In a two-stage robot joint this gear takes 20 N m at peak from the first stage's carrier and drives four planets at up to 1,040 rpm. Measured from its lower end, a ball bearing with a 12 mm bore guides it from 0 to 4 mm and must slide on without force. The planets, 18 teeth, module 1, 20°, run from 4.5 to 12.5 mm on an 18 mm orbit inside a 54-tooth ring. The carrier plate lies from 16.6 to 20.6 mm; its opening can be cut to any shape up to 18 mm across, and must not work loose. A turning 7 mm tube passes through the middle, and a 13 mm thrust washer, 1 mm thick, rests on the top end and should stand 0.3 mm proud. It runs in grease, and 1,500 are made a year.

Ring and planets leave 54 − 2 × 18 = 18 teeth. The same teeth can also drive the carrier: they run on to the top end, where they are turned down to 18.04 mm and become a spline, 0.04 mm tight in an 18 mm opening. One hobbing pass cuts both, and no key is needed.

The tooth load asks for a hard surface on a tough core, so the gear is turned and hobbed from 16MnCr5, hardened and ground. The journal is 11.99 mm, so the bearing slides on.

An 8 mm bore clears the tube by 0.5 mm all round. From 6.5 mm up it opens to 11 mm, which saves mass. The wall under the tooth roots is then 2.25 mm, and 20 N m twists it with 37 MPa. A 13.1 mm seat, 0.7 mm deep, holds the thrust washer. The lower ends of the full teeth have 0.6 mm lead-ins.

The part in CadQuery (millimetres):

```python
"""Second sun gear."""

import math
import cadquery as cq

LEAD = 0.3  # lead-in chamfer
TOOTH_LEAD = 0.6  # on the ends of the teeth, which slide into mesh
FIRM_PRESS = 0.04
BEARING_SLIP = 0.01  # a journal that slides into its bearing is so much under the bore
CARRIER_TOP_Z = 8
BACK_T = 3
SUN_TEETH = 18
PRESSURE_ANGLE = 20
THINNING = 0.015  # of each tooth of suns and planets: 0.03 of backlash in their mesh; the maker hones the hardened flanks
MODULE_2 = 1
FACE_2 = 8
SHIM_T, END_PLAY, RUN_GAP = 0.5, 0.1, 0.5
PLANET_2_Z = CARRIER_TOP_Z + SHIM_T
BACK_Z = PLANET_2_Z + FACE_2 + SHIM_T + END_PLAY
CARRIER_1_Z = BACK_Z + BACK_T + RUN_GAP
CARRIER_1_T = 4
THRUST_OD = 13
THRUST_SUNK = 0.7
SPLINE_D = 18
SUN_2_BORE, SUN_2_HOLLOW = 8, 11
B6701 = (12, 18, 4)
PILOT_JOURNAL = B6701[0] - BEARING_SLIP
INNER_ABUT_D = 13.6
PILOT_BEARING_Z = CARRIER_TOP_Z - B6701[2]


def polar(r, angle):
    return r * math.cos(math.radians(angle)), r * math.sin(math.radians(angle))


def broken(rows):
    """Corners (diameter, z) of a turned outline; a third number chamfers that corner."""
    out = []
    for k, (d, z, *edge) in enumerate(rows):
        if not edge:
            out.append((d, z))
            continue
        for other in (rows[k - 1], rows[(k + 1) % len(rows)]):
            share = edge[0] / math.hypot((other[0] - d) / 2, other[1] - z)
            out.append((d + (other[0] - d) * share, z + (other[1] - z) * share))
    return out


def half_section(rows, base=0):
    """The section to revolve, with the level base at the piece's origin."""
    return cq.Workplane("XZ").polyline([(d / 2, z - base) for d, z in broken(rows)]).close()


def half_tooth(module, teeth, r, thinning):
    """Half the angle that an involute tooth takes up at radius r."""
    involute = lambda a: math.tan(a) - a
    alpha, pitch = math.radians(PRESSURE_ANGLE), module * teeth / 2
    at_r = math.acos(min(pitch * math.cos(alpha) / r, 1))
    return math.degrees((math.pi * module / 2 - thinning) / (2 * pitch) + involute(alpha) - involute(at_r))


def toothed(module, teeth, root, tip, thinning):
    """Outline of involute teeth between two diameters, the first one centred on +x."""
    base = module * teeth / 2 * math.cos(math.radians(PRESSURE_ANGLE))
    foot = max(base, root / 2)
    middle = foot + 0.4 * (tip / 2 - foot)
    step = 360 / teeth

    def on(r, side, at):
        return polar(r, at + side * half_tooth(module, teeth, r, thinning))

    outline = cq.Workplane("XY").moveTo(*on(foot, -1, 0))
    for k in range(teeth):
        mid = k * step
        outline = (
            outline.threePointArc(on(middle, -1, mid), on(tip / 2, -1, mid))
            .threePointArc(polar(tip / 2, mid), on(tip / 2, 1, mid))
            .threePointArc(on(middle, 1, mid), on(foot, 1, mid))
            .threePointArc(polar(root / 2, mid + step / 2), on(foot, -1, mid + step))
        )
    return outline.close()


def spur(module, teeth):
    return toothed(module, teeth, module * (teeth - 2.5), module * (teeth + 2), THINNING)


SUN_2_TOP_Z = CARRIER_1_Z + CARRIER_1_T
SUN_2_TIP_D = MODULE_2 * (SUN_TEETH + 2)
SUN_2_OUT = [(PILOT_JOURNAL, PILOT_BEARING_Z, LEAD), (PILOT_JOURNAL, CARRIER_TOP_Z), (INNER_ABUT_D, CARRIER_TOP_Z), (INNER_ABUT_D, PLANET_2_Z), (SUN_2_TIP_D, PLANET_2_Z, TOOTH_LEAD),
             (SUN_2_TIP_D, CARRIER_1_Z), (SPLINE_D + FIRM_PRESS, CARRIER_1_Z), (SPLINE_D + FIRM_PRESS, SUN_2_TOP_Z, LEAD)]
SUN_2_HOLLOW_Z, THRUST_Z, THRUST_SEAT_D = PLANET_2_Z + 2, SUN_2_TOP_Z - THRUST_SUNK, THRUST_OD + END_PLAY
DRILL_POINT = 140

cone = (SUN_2_HOLLOW - SUN_2_BORE) / 2 / math.tan(math.radians(DRILL_POINT / 2))
inside = [(THRUST_SEAT_D, SUN_2_TOP_Z), (THRUST_SEAT_D, THRUST_Z), (SUN_2_HOLLOW, THRUST_Z), (SUN_2_HOLLOW, SUN_2_HOLLOW_Z), (SUN_2_BORE, SUN_2_HOLLOW_Z - cone), (SUN_2_BORE, PILOT_BEARING_Z)]
sun = half_section([*SUN_2_OUT, *inside], PILOT_BEARING_Z).revolve(360, (0, 0), (0, 1))
sun = sun.intersect(spur(MODULE_2, SUN_TEETH).extrude(SUN_2_TOP_Z))

result = sun
```
